- Holds the two bearings on which a robot's steering fork turns.
- Datum: the deck's top face, on the steering axis.
- Deck: 10 mm steel with a 66.4 mm hole and four M8 threads on an 82 mm circle, at 45° to the centreline.
- Bearings: 6205, 25 × 52 × 15 mm. The 25 mm spindle has its shoulder 12 mm below the datum, and its thread begins 77 mm above it.
- Ballast plates leave a gap 108 mm wide round the axis, up to 80 mm above the deck.
- Worst load: 4.4 kN sideways on the fork, 97 mm below the datum, when it hits its stop. The lower bearing may then see 9.8 kN.
- The fork swings slowly through 98°. Indoors, dusty.
- 300 a year.

Both bearing seats must be in line, so they belong in one turned piece. I bolt it on instead of welding it: weld heat would pull the seats out of round, and without welding I can use free-cutting steel, zinc plated.

The body is 90 mm long and 66 mm in diameter. With a bearing flush at each end, the centres are 75 mm apart, the most that the spindle allows. The seats are bored to 51.98 mm for a light press. Between them a 46 mm bore leaves 3 mm shoulders for the outer rings. The wall round each seat is 7 mm.

A flange of 100 × 10 mm rests on the deck and passes the ballast with 4 mm to spare. The blow tips it with 4.4 kN × 97 mm = 427 N·m, about 2.5 kN on each of the two far M8 screws. The body fills the deck's hole, so the screws need not locate it.

The part in FreeCAD (millimetres):

```python
"""Kingpin housing. z = 0 is its lower end, 12 mm below the deck's top face; DECK_TOP and HOUSING_Z are heights above the floor."""

import math
import FreeCAD as App
import Part
from FreeCAD import Vector

sin = lambda degrees: math.sin(math.radians(degrees))
cos = lambda degrees: math.cos(math.radians(degrees))
CLEAR = {3: 3.4, 4: 4.5, 5: 5.5, 6: 6.6, 8: 9, 10: 11, 12: 13.5}  # clearance holes
BEARINGS = {6204: (20, 47, 14), 6205: (25, 52, 15)}  # bore, outside, width
METAL_FIT = 0.02
DECK_TOP = 282
HOUSING_Z, HOUSING_H, HOUSING_D, HOUSING_PCD = 270, 90, 66, 82


def half_section(*points):
    """The half section (r, z) of a round piece."""
    corners = [Vector(x, 0, z) for x, z in points]
    return Part.Face(Part.makePolygon(corners + corners[:1]))


def bore(d, depth, place):
    """A plain hole that goes in at place, against its z."""
    return Part.makeCylinder(d / 2, depth, place - Vector(0, 0, depth))


HOUSING_BOLTS = [(HOUSING_PCD / 2 * cos(a), HOUSING_PCD / 2 * sin(a)) for a in range(45, 360, 90)]

_, seat, deep = BEARINGS[6205]
r, s, flange_z = HOUSING_D / 2, (seat - METAL_FIT) / 2, DECK_TOP - HOUSING_Z
section = half_section((s + 0.5, 0), (r - 1, 0), (r, 1), (r, flange_z), (50, flange_z), (50, flange_z + 10), (r, flange_z + 10), (r, HOUSING_H - 1), (r - 1, HOUSING_H),
                       (s + 0.5, HOUSING_H), (s, HOUSING_H - 0.5), (s, HOUSING_H - deep), (23, HOUSING_H - deep), (23, deep), (s, deep), (s, 0.5))
p = section.revolve(Vector(0, 0, 0), Vector(0, 0, 1), 360)
for x, y in HOUSING_BOLTS:
    p = p.cut(bore(CLEAR[8], 10, Vector(x, y, flange_z + 10)))

result = p
Part.show(result)
```
